- Lid of a cabinet's cable box, through which the mains comes in from overhead.
- Datum: the box's middle, x to the right, y to the back.
- It rests on a steel frame, 402 x 332 mm outside and 25 mm wide, with M6 threads at x = ±188.5, y = ±153.5 mm. The box's panels measure 410 x 340 mm outside.
- Three single-core cables, one for each phase, at x = -70, 0 and 70, y = 48 mm. Each carries up to 680 A at 50 Hz.
- One earth cable at x = -135, y = 98 mm.
- All four use M50 cable glands, whose lock nuts are 58 mm across flats.
- Dust and hosed water: IP65. Sixty a year.

The material decides this part. With a steel lid each phase cable would have a closed ring of steel round it, and 680 A would heat the bridges between the holes. Glass laminate is neither magnetic nor conducting. The steel frame below is harmless, since it rings all three phases together and their currents cancel.

I take G10, 5 mm thick, and rout it to 410 x 340 mm so that it also covers the panels' top edges. The gland holes are 50.5 mm. At 70 mm pitch 19.5 mm of plate remains between them, and the lock nuts, 67 mm over their corners, still turn past each other. The earth cable's nut stays clear of the frame. Four 6.6 mm holes take the screws. The plate is bedded in sealant, which needs no groove.

CAD program (build123d, mm):

```python
"""Gland plate. Laminate, so that the single-core mains cables heat no steel between them."""

from build123d import *

BOX, BOX_Y = (410, 340, 492), 432
LID_T = 5
BOX_T = 4
BOX_POST = 25
CAGE = (BOX[0] - 2 * BOX_T, BOX[1] - 2 * BOX_T)
BOX_FRAME_SCREWS = (CAGE[0] - BOX_POST, CAGE[1] - BOX_POST)  # over the box's corner posts, which close the frame's threads from below
GLAND_Y, EARTH_GLAND = 480, (-135, 530)
POLE_PITCH = 70
CUT, THROUGH, ORIGIN = Mode.SUBTRACT, 4000, [(0, 0)]


def corners(size, about=(0, 0)):
    return [(about[0] + i * size[0] / 2, about[1] + j * size[1] / 2) for i in (-1, 1) for j in (-1, 1)]


def shifted(spots, by):
    return [(x + by[0], y + by[1]) for x, y in spots]


def ends(span):
    return span if isinstance(span, tuple) else (-span / 2, span / 2)


def slab(size, span, at=ORIGIN, r=0, plane=Plane.XY, mode=Mode.ADD):
    """Extrudes a rectangle, with corners of radius r, at each spot."""
    low, high = ends(span)
    with BuildSketch(plane.offset(low)) as sketch:
        with Locations(*at):
            RectangleRounded(size[0], size[1], r) if r else Rectangle(size[0], size[1])
    extrude(sketch.sketch, high - low, dir=plane.z_dir, mode=mode)


def disc(d, span, at=ORIGIN, plane=Plane.XY, mode=Mode.ADD):
    low, high = ends(span)
    with BuildSketch(plane.offset(low)) as sketch:
        with Locations(*at):
            Circle(d / 2)
    extrude(sketch.sketch, high - low, dir=plane.z_dir, mode=mode)


def holes(d, at=ORIGIN, span=THROUGH, plane=Plane.XY):
    disc(d, span, at, plane, CUT)


MAINS_GLANDS = [(k * POLE_PITCH, GLAND_Y) for k in (-1, 0, 1)]

with BuildPart() as piece:
    slab(BOX, (0, LID_T), r=2)
    holes(6.6, corners(BOX_FRAME_SCREWS))
    holes(50.5, shifted(MAINS_GLANDS + [EARTH_GLAND], (0, -BOX_Y)))  # M50 glands

result = piece.part
```
